A servo motor has to be joined to a planetary gearbox, three times per robot, 600 times a year.

Datum is the gearbox's input face and axis. The face has a spigot 62 mm across and 2.5 mm high, and four M6 threads, 13 mm deep, on 84 mm. The gearbox's clamp hub grips the motor shaft. The hub is 52 mm across and stands 15.5 mm out of the face. Its M6 clamp screw lies 8.5 mm from the face and 17.5 mm off the axis, and is tightened from the side once the motor is on. The hub's bore ends 20.5 mm behind the face.

The motor has a 130 mm square flange, a 110 mm pilot 5 mm high, four 9 mm holes on 145 mm, and a shaft of 22 × 55 mm. It weighs 10.6 kg and gives 14.3 N m at peak. One side must take an M5 screw for a cable clip. Dry hall.

Both pilots must share one axis, or the motor shaft strains the clamp hub. I mill the adapter from 6061 plate and cut both pilot bores in one set-up.

The length follows from the shaft. At 36.5 mm, the shaft ends 18.5 mm behind the gearbox face, 2 mm short of the bore's end. The outline is the motor's 130 mm square with its corners cut to a 166 mm circle.

A 62 mm bore fits the spigot and clears the 52 mm hub. The motor end opens to 110 mm, 6 mm deep, for the pilot. The M6 heads sink into 11 mm counterbores inside that recess, so they go in before the motor covers them.

Two side holes on opposite faces lead to the clamp screw. The shaft needs at most a quarter turn to bring the screw to one of them. Both are tapped M10 for plugs. A blind M5 hole takes the clip.

CAD program (FreeCAD, mm):

```python
"""Adapter."""

import math
import FreeCAD as App
import Part
from FreeCAD import Vector

PITCH = {2: 0.4, 3: 0.5, 4: 0.7, 5: 0.8, 6: 1, 8: 1.25, 10: 1.5}
TAP_DRILL = {2: 1.6, 3: 2.5, 4: 3.3, 5: 4.2, 6: 5, 8: 6.8, 10: 8.5}
CLEAR = {2: 2.4, 3: 3.4, 4: 4.5, 5: 5.5, 6: 6.6, 8: 9, 10: 11}
POINT = 140  # drill point
LEAD_IN = 0.5
GEARBOX_L = 99
PILOT_D = 110
NECK_L = 28.5
NECK_PCD = 84
SPIGOT_D = 62
CLAMP_Z = 136
CLAMP_OFFSET = 17.5
ADAPTER_Z, ADAPTER_L = GEARBOX_L + NECK_L, 36.5
ADAPTER_CORNER_D, ADAPTER_RECESS, ADAPTER_FLOOR, ADAPTER_COUNTERBORE = 166, 6, 20, 11
ACCESS_THREAD, ACCESS_DEPTH, MOTOR_TAP = 14, 45, 20
MOTOR_SQ = 130
MOTOR_PCD = 145
CLIP_Y = 21
CLIP_Z = 27
CLIP_SLOPE = 18
CLIP_TAP = 10
X, Y, Z = Vector(1, 0, 0), Vector(0, 1, 0), Vector(0, 0, 1)
CLIP_SEAT = App.Placement(Vector(-MOTOR_SQ / 2, CLIP_Y, CLIP_Z), App.Rotation(Y, -90) * App.Rotation(Z, -CLIP_SLOPE))


def polar(r, angle):
    return r * math.cos(math.radians(angle)), r * math.sin(math.radians(angle))


def bolt_circle(d, count, start=0):
    return [polar(d / 2, start + 360 * i / count) for i in range(count)]


def spin(corners):
    """Revolves a half section (radius, z) about the z axis."""
    points = [Vector(r, 0, z) for r, z in corners]
    return Part.Face(Part.makePolygon(points + points[:1])).revolve(Vector(0, 0, 0), Z, 360)


def point_length(d):
    return d / 2 / math.tan(math.radians(POINT / 2))


def drill_depth(d, thread):
    return thread + 3 * PITCH[d]


def tapped_hole(d, thread, drilled=None):
    """The room of a blind tapped hole that runs down from z = 0."""
    core, drilled = TAP_DRILL[d], drilled or drill_depth(d, thread)
    return spin([(0, 0), (d / 2, 0), (d / 2, -thread), (core / 2, -thread), (core / 2, -drilled), (0, -drilled - point_length(core))])


def adapter_blank():
    square = Part.makeBox(MOTOR_SQ, MOTOR_SQ, ADAPTER_L, Vector(-MOTOR_SQ / 2, -MOTOR_SQ / 2, 0))
    return square.common(Part.makeCylinder(ADAPTER_CORNER_D / 2, ADAPTER_L))


def access_holes():
    """The two mouths through which a key reaches the clamp screw, in the adapter's frame."""
    mouth = App.Placement(Vector(MOTOR_SQ / 2, -CLAMP_OFFSET, CLAMP_Z - ADAPTER_Z), App.Rotation(Y, 90))
    return [App.Placement(Vector(0, 0, 0), App.Rotation(Z, turn)) * mouth for turn in (0, 180)]


motor_hole, access, clip_hole = tapped_hole(8, MOTOR_TAP), tapped_hole(10, ACCESS_THREAD, ACCESS_DEPTH), tapped_hole(5, CLIP_TAP)
floor, bore, pilot = ADAPTER_L - ADAPTER_RECESS, SPIGOT_D / 2, PILOT_D / 2

adapter = adapter_blank()
# Face for a 130 mm servo frame: pilot 110, four M8 on 145
adapter = adapter.cut(spin([(0, 0), (bore + LEAD_IN, 0), (bore, LEAD_IN), (bore, floor), (pilot, floor), (pilot, ADAPTER_L - LEAD_IN),
                            (pilot + LEAD_IN, ADAPTER_L), (0, ADAPTER_L)]))
for x, y in bolt_circle(MOTOR_PCD, 4, 45):
    adapter = adapter.cut(motor_hole.translated(Vector(x, y, ADAPTER_L)))
for x, y in bolt_circle(NECK_PCD, 4, 45):
    adapter = adapter.cut(Part.makeCylinder(CLEAR[6] / 2, ADAPTER_L, Vector(x, y, 0)))
    adapter = adapter.cut(Part.makeCylinder(ADAPTER_COUNTERBORE / 2, ADAPTER_L - ADAPTER_FLOOR, Vector(x, y, ADAPTER_FLOOR)))
for place in access_holes():
    adapter = adapter.cut(access.transformed(place.toMatrix()))
adapter = adapter.cut(clip_hole.transformed(CLIP_SEAT.toMatrix()))

result = adapter.removeSplitter()
Part.show(result)
```
